Corner upright for the equipment cabinet under a robot arm. There are four corners, left and right handed, in each of 60 cabinets a year: 240 uprights.

Heights count from the top of the sill on which the upright stands. The sill is aluminium tube, 30 mm square with 2 mm walls. At 393.8 mm the upright's centre line meets that of another such tube, which leans inward at 45 degrees along the cabinet's length. A cross tube of the same section butts against the inner flank, centred at 175 mm.

On the outer flank a removable side panel is held by M4 screws at 10, 134, 258 and 382 mm. Once the frame is joined, nobody can reach inside the tube. Arm and tool put about 200 N on one upright. Indoor air, some dust.

The neighbours are 30 x 2 mm aluminium tube, so the upright is sawn from the same section in 6063-T6 and welded to them. Equal walls melt evenly. Load does not decide the size: 200 N on about 200 mm² at the holes is 1 MPa.

The foot is cut square for the sill. The top is cut at 22.5 degrees, half the 45 degree turn, so both tubes show the same face at the joint and the seam closes all round.

The panel's threads must be set from outside, so each screw gets a 6 mm hole, countersunk to 7 mm, for a flush blind rivet nut. I drill these four holes in both flanks. That leaves four unused holes inside, but one piece then serves all four corners, with one drilling jig and nothing to mix up. The cross tube covers 160 to 190 mm and misses them all.

CAD program (build123d, mm):

```python
"""Frame post. Drilled on both faces, so that one piece serves all four corners.

It lies along X with its foot at x = 230: take 230 off x, and off PANEL_END_Z, for the height above the sill."""

import math
from build123d import *

RIVET_NUT_HOLE = 6
RIVET_NUT_HEAD = 7
DECK = 200
CAB_L = 602
CAB_W = 500
CAB_TOP = 682
UPPER_CUT = 50
SKIN_T = 2
PANEL_T = 1.5
SKIN_W = CAB_W - 2 * PANEL_T
TUBE, TUBE_WALL, FRAME_GAP = 30, 2, 0.5
FRAME_L = CAB_L - 2 * (SKIN_T + FRAME_GAP)
FRAME_TOP = CAB_TOP - SKIN_T
POST_Y, CROSS_L = (FRAME_L - TUBE) / 2, SKIN_W - 2 * TUBE
PANEL_END_Z = (240, 364, 488, 612)


def outline(corners, plane=Plane.XY):
    """A face through corners (x, y); a third number rounds that corner, or chamfers it if negative."""
    if sum(a[0] * b[1] - a[1] * b[0] for a, b in zip(corners, [*corners[1:], corners[0]])) < 0:
        corners = corners[::-1]
    with BuildSketch(plane) as sketch:
        Polygon(*[c[:2] for c in corners], align=None)
        for x, y, size in (c for c in corners if len(c) == 3):
            corner = sketch.vertices().sort_by_distance((x, y, 0))[0]
            fillet(corner, size) if size > 0 else chamfer(corner, -size)
    return sketch.sketch


def turned(*corners, mode=Mode.ADD):
    """Revolves a half section, given as (diameter, z), about Z."""
    revolve(outline([(c[0] / 2, *c[1:]) for c in corners], Plane.XZ), Axis.Z, mode=mode)


def drill(places, d, depth, sink=0, sunk=0, point=False):
    """Holes into -z of each place; sink is a countersink's diameter, which lies sunk below the surface."""
    mouth = [(sink + 2 * (sunk + 0.5), 0.5), (d, -sunk - (sink - d) / 2)] if sink else [(d, 0.5)]
    with BuildPart(mode=Mode.PRIVATE) as tool:
        turned((0, 0.5), *mouth, (d, -depth), (0, -depth - 0.3 * d * point))
    with Locations(*places):
        add(tool.part, mode=Mode.SUBTRACT)


SIDES = (-1, 1)
MITRE = TUBE / 2 * math.tan(math.radians(22.5))
FRAME = {
    "sill": ((-POST_Y, -45), (POST_Y, 45)),
    "post": ((DECK + TUBE, 0), (FRAME_TOP - UPPER_CUT - MITRE, 22.5)),
    "knee": ((MITRE - UPPER_CUT / math.sqrt(2), -22.5), (UPPER_CUT / math.sqrt(2) - MITRE, 22.5)),
    "top rail": ((UPPER_CUT + MITRE - FRAME_L / 2, -22.5), (FRAME_L / 2 - UPPER_CUT - MITRE, 22.5)),
    "cross": ((-CROSS_L / 2, 0), (CROSS_L / 2, 0)),
}


def frame_tube(kind):
    """Square tube, cut to its length and mitres."""
    ends = [[(x + s * TUBE * math.tan(math.radians(mitre)), s * TUBE) for s in SIDES] for x, mitre in FRAME[kind]]
    with BuildSketch(Plane.YZ) as section:
        Rectangle(TUBE, TUBE)
        Rectangle(TUBE - 2 * TUBE_WALL, TUBE - 2 * TUBE_WALL, mode=Mode.SUBTRACT)
    extrude(section.sketch, CAB_TOP, both=True)
    extrude(outline(ends[0] + ends[1][::-1]), TUBE, both=True, mode=Mode.INTERSECT)


def rivet_nut_holes(along, faces=(1,)):
    drill([Rot(90 - 90 * s, 0, 0) * Pos(x, 0, TUBE / 2) for s in faces for x in along], RIVET_NUT_HOLE, TUBE_WALL + 1, sink=RIVET_NUT_HEAD)


with BuildPart() as p:
    frame_tube("post")
    rivet_nut_holes(PANEL_END_Z, SIDES)

result = p.part
```
